Collectors wind a period automaton with this key, which stays on its arbor and is in full view.

Measured from the arbor's axis, and outward from the face of the nut behind the key:

- The arbor is threaded M5, right-handed, and stands out 5 mm. Winding is clockwise; a ratchet stops it from turning back.
- The key passes a wall opening 16 mm wide, whose outer face lies about 7 mm out.
- The table is 31 mm below the axis.
- A stop knob of 13 mm diameter stands 37 mm to one side and 14 mm higher, and reaches 37 mm out.
- Full winding takes 0.54 N m, with at most 15 N from each finger.
- It should look like dark ironwork of about 1900.
- Yearly need: 100.

Finger force sets the bow. On an oval 48 mm wide, two fingers give 0.54/0.048 = 11 N each. Over its 4.2 mm rim the bow is 52.2 mm wide, so it passes the table by 4.9 mm and the knob by more than 7 mm as it turns.

The open bow with its two inner cusps suits investment casting in steel. Every section is round and lies on one plane, so a simple two-part wax die is enough for 100 a year. Blackening gives the old iron look.

A socket of 9 mm leaves 2 mm of wall round the M5 thread, which is 10 mm deep and so can't bottom on the arbor. Winding tightens it. The 7 mm stem carries the bow out to 30 mm, clear of the wall and its trimming, and sees only 16 × 540/(π × 7³) = 8 MPa.

The part in CadQuery (millimetres):

```python
"""Key."""

import cadquery as cq

KEY_SOCKET, KEY_STEM, BOW, BOW_D = (9, 13), (7, 32), (48, 28), 4.2
KEY_TAP = (5, 10)  # M5, right-handed, so winding tightens it


def key_casting():
    edge = 0.5
    (socket_d, socket_end), (stem_d, stem_end) = KEY_SOCKET, KEY_STEM
    foot = stem_end + BOW[1] / 2
    stem = (
        cq.Workplane("XZ")
        .polyline([
            (0, 0),
            (socket_d / 2 - edge, 0),
            (socket_d / 2, edge),
            (socket_d / 2, socket_end),
            (stem_d / 2, socket_end),
            (stem_d / 2, stem_end - edge),
            (stem_d / 2 - edge, stem_end),
            (0, stem_end),
        ])
        .close()
        .revolve(360, (0, 0), (0, 1))
    )
    loop = cq.Workplane("XZ", origin=(0, 0, foot)).ellipse(BOW[0] / 2, BOW[1] / 2)
    bow = cq.Workplane("XY", origin=(BOW[0] / 2, 0, foot)).circle(BOW_D / 2).sweep(loop)
    # the cusps inside the bow
    lower = cq.Solid.makeCone(stem_d / 2 - 0.3, 0.8, 7.5, cq.Vector(0, 0, stem_end - 1))
    upper = cq.Solid.makeCone(1.8, 0.7, 4, cq.Vector(0, 0, stem_end + BOW[1]), cq.Vector(0, 0, -1))
    return stem.union(bow).union(cq.Workplane(obj=lower)).union(cq.Workplane(obj=upper))


tap_d, tap_depth = KEY_TAP
result = key_casting().cut(cq.Workplane("XY").circle(tap_d / 2).extrude(tap_depth))
```
